Two of these set how high a clamp's jaw stands above its hinge, to suit torch grips of different depth. That makes 800 a year. Heights are from the hinge bar's axis.

- Foot: stands in a round 6 mm recess in the hinge bar, floor at 4 mm, rim at 6 mm. It must turn there.
- Jaw bar: 12 mm across, with an M6 × 0.75 hole square through it. Its axis must move from 12.1 to 18 mm, and no higher.
- An M3 screw with a 9 mm washer passes down through the sleeve into the hinge bar and locks it. It is out while the height is being set.
- In use the jaw bar pulls up with 875 N on each sleeve.
- Setting is done with a screwdriver, from above, in a dusty welding cell.

The sleeve works as a hollow screw: turning it moves the jaw bar 0.75 mm a turn. It is 20 mm long, so its top is at 24 mm. The jaw bar's upper side reaches that height when its axis is at 18 mm. The washer stops it there only once it is fitted: while the height is being set it is out, and the bar can climb past. Whoever sets it must stop before the bar's upper side rises above the sleeve's top, and turn back if the washer then does not lie on the sleeve.

The thread starts 1.2 mm above the sleeve's lower end, at 5.2 mm, below the jaw bar's lowest underside at 6.1 mm. The jaw bar's thread is therefore engaged over almost its whole length at both ends of travel. The first 0.8 mm of thread stands below the recess's rim, as the plain foot does, and at 6 mm across it would have no play there. So the whole blank is turned to 5.92 mm before the thread is cut, which tolerance 6g allows (5.84 to 5.98 mm). Foot and thread then both have 0.08 mm of play in the recess and turn freely.

A 3.2 mm bore passes the M3 screw. A slot 1 mm wide and 1.5 mm deep across the top takes the screwdriver. The slotted end is the weakest section, about 7.9 mm². The M3 screw, tightened to 1 N m, presses on it with about 1.7 kN, or 215 MPa, and the jaw bar's 875 N adds at most 110 MPa. Cold-drawn stainless 303, which yields at about 400 MPa, carries these 325 MPa; annealed bar, at about 240 MPa, may not, so the bar must be ordered cold-drawn. It turns cleanly and needs no plating that would thicken a fine thread.

CAD program (build123d, mm):

```python
"""Link sleeve, upright. Z is measured from its lower end, which stands 4 mm above the hinge bar's axis."""

from build123d import *

BAR_D = 12
JAW_RISE = 15.3
BAR_CHAMFER = 0.3
SLEEVE_THREAD = 6
SLEEVE_BORE, SLEEVE_PLAY = 3.2, 0.08
SLEEVE_SEAT = 4  # above the hinge bar's axis
WASHER_RISE = 8.7  # above the jaw bar's axis
SLEEVE_L = JAW_RISE + WASHER_RISE - SLEEVE_SEAT
DRIVE_W, DRIVE_DEPTH = 1, 1.5  # screwdriver slot
THREAD_CHAMFER = 0.6
UP = (Align.CENTER, Align.CENTER, Align.MIN)
DOWN = (Align.CENTER, Align.CENTER, Align.MAX)

with BuildPart() as sleeve:
    # one diameter throughout: the thread, from 1.2 above the lower end, has to turn in the recess too
    Cylinder((SLEEVE_THREAD - SLEEVE_PLAY) / 2, SLEEVE_L, align=UP)
    rims = sleeve.edges().filter_by(GeomType.CIRCLE).sort_by(Axis.Z)
    chamfer(rims[0], BAR_CHAMFER)
    chamfer(sleeve.edges().filter_by(GeomType.CIRCLE).sort_by(Axis.Z)[-1], THREAD_CHAMFER)
    Hole(SLEEVE_BORE / 2)
    with Locations((0, 0, SLEEVE_L)):
        Box(BAR_D, DRIVE_W, DRIVE_DEPTH, align=DOWN, mode=Mode.SUBTRACT)

result = sleeve.part
```
